On a robot's lifting nut a 56-tooth pulley of 5 mm pitch (HTD) turns at up to 2760 rpm about an upright axis, and its 9 mm belt would slide off the lower edge unless something carries it there. The pulley has a flat underside, a 26 mm bore through which a 25 mm shaft moves up and down, and six M4 screws from below on a 38 mm circle. The next pulley's rim begins 3 mm under it, round a recess 70 mm wide and 20.5 mm deep that takes the screws' heads, a fixed wall stands 48.7 mm from the axis, and the belt rests with only its own weight and a few newtons of drift; 1,500 a year.

The belt needs a rim under its whole thickness. Its back runs at 45.7 mm radius, so the disc is 93 mm in diameter, 46.5 in radius. That covers the belt and stays 2 mm clear of the wall.

Only 3 mm are free between the pulley and the next one's rim. Steel sheet of 1.5 mm uses half and leaves 1.5 mm to the next rim. With a few newtons on it the disc needs no more thickness.

It shares the pulley's own six screws through 4.5 mm holes, so it adds no fasteners. The bore is 27 mm, 1 mm over the pulley's, so the disc can't reach the moving shaft even when it sits off centre by the play of its holes. It is laser-cut, tumbled so that no burr cuts the belt, and zinc plated.

The part in CadQuery (millimetres):

```python
"""Pulley flange. Carries the lift belt's lower edge, under the screw pulley."""

import math
import cadquery as cq

CLEAR = {3: 3.4, 4: 4.5, 5: 5.5, 6: 6.6, 8: 9}
THIN = 1.5
PULLEY_CIRCLE = 38
PULLEY_BORE = 26
PULLEY_RIM = 2.5
HTD_5M = dict(pitch=5, land=0.57)
LIFT_BELT = dict(form=HTD_5M, driven=56)


def pitch_r(form, teeth):
    return teeth * form["pitch"] / math.tau


def tip_d(form, teeth):
    return round(2 * (pitch_r(form, teeth) - form["land"]), 2)


flange = (
    cq.Workplane("XY")
    .circle(round(tip_d(LIFT_BELT["form"], LIFT_BELT["driven"]) + 2 * PULLEY_RIM) / 2)
    .circle((PULLEY_BORE + 1) / 2)
    .extrude(THIN)
    .cut(
        cq.Workplane("XY")
        .polarArray(PULLEY_CIRCLE / 2, 0, 360, 6)
        .circle(CLEAR[4] / 2)
        .extrude(THIN)
    )
)

result = flange
```
